Please design the window over the volume reading of a hand-held pipette. The user reads three rows of digits through it, and it keeps dirt out when the grip is wiped with 70% ethanol.

Measure depths from the handle's flat outer face and heights from the centre of the opening. The opening is 6.4 mm wide and 23 mm high. Around it is a recess of 8.8 x 25.4 mm, 1 mm deep. The wall is 2.1 mm thick at the opening's upper end and 1.9 mm at its lower end.

Digit drums turn behind the opening, with their surface 3.3 mm deep. The digit bands reach from 4.2 mm below the centre to 10.4 mm above it.

The window goes in from outside once the drums are in place, and should lie level with the flat. It carries only the push of a wiping finger. We need 100,000 a year.

The window has to be clear, go in from outside and hold on to a wall about 2 mm thick, with turning drums close behind. Polycarbonate is clear and tough enough to bow during fitting. It is injection moulded in a polished mould, with a slide at each end for the barb's undercut.

The pane is 8.6 x 25.2 x 1 mm, which leaves 0.1 mm all round in the recess and brings it level with the flat when it is pressed home. A barb at each end hooks 0.35 mm behind the wall, and its sloped nose leads it through the opening.

The barbs start 10.45 mm from the centre, just beyond the upper digit band, so they hide no digit. The upper one ends 2.97 mm deep, 0.3 mm short of the drums, and the lower one 2.75 mm deep.

Their hooking faces are 2.17 mm deep at the opening's upper edge and 1.95 mm at its lower edge, which leaves 0.05 mm of play behind the wall. The pane is therefore not held bent, which matters because stressed polycarbonate can crack in alcohol.

Nor can it rise more than 0.08 mm above the flat: that 0.05 mm, and 0.03 mm more at one end if the pane slides its 0.05 mm towards the other, because the hooking faces slope. Barbs of one depth, with 0.15 mm of play at the top, would have 0.37 mm at the bottom, and the pane would rattle and let dirt under its edge. From the opening's edge the hooking faces slope 0.2 mm deeper towards their tips, so that they still snap in: the barbs tilt as the pane bows, and flat faces this close would catch on the wall's inner edge.

The pane thus has a top and a bottom. Turned end for end, its lower barb would be 0.17 mm too short for the thicker wall. That barb is therefore 5 mm wide and the upper one 3 mm, which shows the way up.

CAD program (build123d, mm):

```python
"""Window. A flat pane, bowed to snap its two barbs behind the wall."""

from math import radians, tan
from build123d import *

DRAFT = 0.55
FIT = 0.1
HALF_W = 11
ROOM_HALF_W = 9.4
WINDOW_Z, WINDOW, RECESS, PANE_T = 42.5, (6.4, 23), (8.8, 25.4), 1


def lean(height):
    """What a drafted wall moves over this height."""
    return height * tan(radians(DRAFT))


def profile(*points, plane=Plane.XZ):
    """A closed outline on the given plane."""
    return plane * Face(Wire.make_polygon(points))


end = WINDOW[1] / 2 - 0.05
with BuildPart() as window:
    Box(RECESS[0] - 2 * FIT, PANE_T, RECESS[1] - 2 * FIT, align=(Align.CENTER, Align.MIN, Align.CENTER))
    for side, half_w in ((1, 1.5), (-1, 2.5)):  # the wall is thinner at the lower end, whose barb is wider to show the way up
        wall = HALF_W - ROOM_HALF_W + lean(WINDOW_Z + side * WINDOW[1] / 2) + FIT / 2
        barb = [(PANE_T, end - 1), (wall + 0.8, end - 1), (wall + 0.8, end - 0.1), (wall + 0.25, end + 0.4),
                (wall + 0.2, end + 0.4), (wall, WINDOW[1] / 2), (wall, end), (PANE_T, end)]  # its hooking face slopes, to snap in
        extrude(profile(*((y, side * z) for y, z in barb), plane=Plane.YZ), half_w, both=True)

result = window.part
```
